- One sheet of the toothed core of a 300 W servo motor. The core is 19 mm long, and its edge is also the motor's painted outer casing.
- Rotor: 40.2 diameter, eight poles, gap field 0.9 T at its crest, up to 4500 rpm (300 Hz).
- Winding: twelve coils, one on each tooth, wound in place by a needle. Each coil side needs 24.7 mm² with its packing.
- Housings at both ends: 76 square, with corner recesses whose walls lie 26 from the axis, root radius 6, edges 3.
- Four M4 screws run through the core at (32.5, -20) from the axis and at quarter turns.
- The sheets must become one rigid core that carries 3.0 N m.
- 456,000 sheets a year, at low cost.

Nearly half a million sheets a year means a progressive die. I take 0.5 mm M400-50A: thinner 0.35 mm sheet would lose less at 300 Hz, but needs 54 sheets for the same 19 mm.

The bore is 41 mm, a gap of 0.4 mm. A tooth gathers flux over 10.7 mm of bore at a mean of 0.74 T, so a 5.2 mm tooth works at about 1.5 T, below hard saturation. Slots run out to 30.4 mm from the axis for the copper. That leaves 7.6 mm of yoke at the flats and 5.5 mm at the screw holes, where 3 mm would carry the flux; the rest is casing.

Slot mouths are 2.2 mm wide, which lets the needle in. Screw holes are 4.5 mm.

The core is welded along its four corner recesses. In each root a 1 mm ridge stands between two reliefs 0.4 mm deep, so the seam melts a narrow ridge and stays within the outline.

The part in CadQuery (millimetres):

```python
"""Stator lamination."""

import math
import cadquery as cq

FRAME = 76
HALF = FRAME / 2
RECESS, RECESS_R, LOBE_R = 26, 6, 3  # corner recesses: wall from the axis, root and edge radius
TIE_AT = (32.5, -20)
TIE_HOLE = 4.5
SHEET = 0.5
SLOTS, BORE_D, TOOTH_W = 12, 41, 5.2
SLOT_PITCH = 360 / SLOTS
SHOE, SLOT_NECK, SLOT_FLOOR, SLOT_MOUTH, SLOT_R = 21.9, 21.3, 30.4, 2.2, 0.5
WELD_RIDGE, WELD_GROOVE_W, WELD_GROOVE_H = 1, 1.1, 0.5


def turn(point, angle):
    c, s = math.cos(math.radians(angle)), math.sin(math.radians(angle))
    return (point[0] * c - point[1] * s, point[0] * s + point[1] * c, *point[2:])


def fourfold(*points):
    return [turn(p, a) for a in (0, 90, 180, 270) for p in points]


def mirrored(points):
    """A corner list below the x axis, and its image above."""
    return [*points, *[(x, -y, r) for x, y, r in reversed(points)]]


def rounded(corners):
    """A plate of sheet thickness from corners (x, y, radius)."""
    plate = cq.Workplane("XY").polyline([c[:2] for c in corners]).close().extrude(SHEET)
    for radius in sorted({c[2] for c in corners}):
        spots = [c[:2] for c in corners if c[2] == radius]
        plate = (
            plate.edges("|Z")
            .filter(lambda e: any(math.dist((e.Center().x, e.Center().y), s) < 1e-4 for s in spots))
            .fillet(radius)
        )
    return plate


def stack_corners():
    """The frame's outline, with a weld ridge between two reliefs in the root of each recess."""
    root = (RECESS + RECESS_R) * math.sqrt(2) - RECESS_R
    reach = RECESS_R * math.tan(math.radians(22.5))
    inner, outer = WELD_RIDGE / 2, WELD_RIDGE / 2 + WELD_GROOVE_W
    side = [(root, -reach, 1.5), (root, -outer, 0.3), (root - WELD_GROOVE_H, -(inner + outer) / 2, 0.3), (root, -inner, 0.3)]
    return fourfold((HALF, RECESS, LOBE_R), *[turn(p, 45) for p in mirrored(side)], (RECESS, HALF, LOBE_R))


def slot_corners():
    """The slot that lies along +x, with its mouth running on into the bore."""
    shoe = turn((SHOE, TOOTH_W / 2), -SLOT_PITCH / 2)
    floor = SLOT_FLOOR * math.tan(math.radians(SLOT_PITCH / 2)) - TOOTH_W / 2 / math.cos(math.radians(SLOT_PITCH / 2))
    return mirrored([(BORE_D / 2 - 1, -SLOT_MOUTH / 2, 0.3), (SLOT_NECK, -SLOT_MOUTH / 2, 0.3), (*shoe, SLOT_R), (SLOT_FLOOR, -floor, SLOT_R)])


TIES = fourfold(TIE_AT)

sheet = (
    rounded(stack_corners())
    .faces(">Z")
    .workplane(origin=(0, 0, SHEET))
    .hole(BORE_D)
    .pushPoints(TIES)
    .hole(TIE_HOLE)
)

slot = rounded(slot_corners())
for i in range(SLOTS):
    sheet = sheet.cut(slot.rotate((0, 0, 0), (0, 0, 1), i * SLOT_PITCH))

result = sheet
```
